On a drone's folding arm, the hinge must turn freely enough by hand yet hold the arm wherever it is left. Two of these parts sit in a 12 mm wide aluminium knuckle with a 7 mm bore and rounded 5.5 mm about its axis, one from each side; they run on a 4.96 mm stainless pin and fill the gap to two flat faces, one aluminium and one stainless, 14 mm apart, which are pressed together with 2,200 N. The pair must hold the 3.1 N m of a shorter arm's weight when level; the longer arms, at about 3.6 N m, may sink slowly. It shares a radial load of 1.1 kN in flight. There is dust, dew and no regular oiling. Yearly need: 1,800.

This part is both bearing and brake. Phosphor bronze runs dry against stainless steel and aluminium, and a flanged bush is a quick turning job.

The body is 7.03 mm for a press fit and 5 mm long, so two leave 2 mm between them in the knuckle. Pressing it in closes the 5 mm bore by about 0.01 mm, which leaves the pin some 0.03 mm of play. The flange is 1 mm thick, which brings 12 mm up to 14. At 10.8 mm it stays just inside the knuckle's 11 mm round.

The friction is set by where the flange touches. A flat face right down to the bore would act at about 4.1 mm radius and give 2 x 0.17 x 2,200 N x 4.1 mm = 3.1 N m, no more than the shorter arm's weight. A countersink 8 mm wide leaves only the outer rim, at 4.7 mm, and gives 3.5 N m. The rim then carries 2,200 N on 41 mm², or 53 MPa.

The model, in build123d:

```python
"""Pivot bush. Pressed into the knuckle; the rim of its flange is a friction face of the hinge."""

from build123d import *

KNUCKLE_W = 12
CHEEK_GAP = 14
PIVOT_D, BUSH_D, BUSH_LENGTH, BUSH_FLANGE_D, BUSH_RELIEF_D = 5, 7, 5, 10.8, 8
PRESS = 0.03
UP = (Align.CENTER, Align.CENTER, Align.MIN)
DOWN = (Align.CENTER, Align.CENTER, Align.MAX)

with BuildPart() as bush:
    Cylinder(BUSH_FLANGE_D / 2, (CHEEK_GAP - KNUCKLE_W) / 2, align=UP)
    Cylinder((BUSH_D + PRESS) / 2, BUSH_LENGTH, align=DOWN)
    chamfer(bush.edges().filter_by(GeomType.CIRCLE).sort_by(Axis.Z)[0], 0.3)
    with Locations((0, 0, (CHEEK_GAP - KNUCKLE_W) / 2)):
        CounterSinkHole(PIVOT_D / 2, BUSH_RELIEF_D / 2, counter_sink_angle=118)

result = bush.part
```
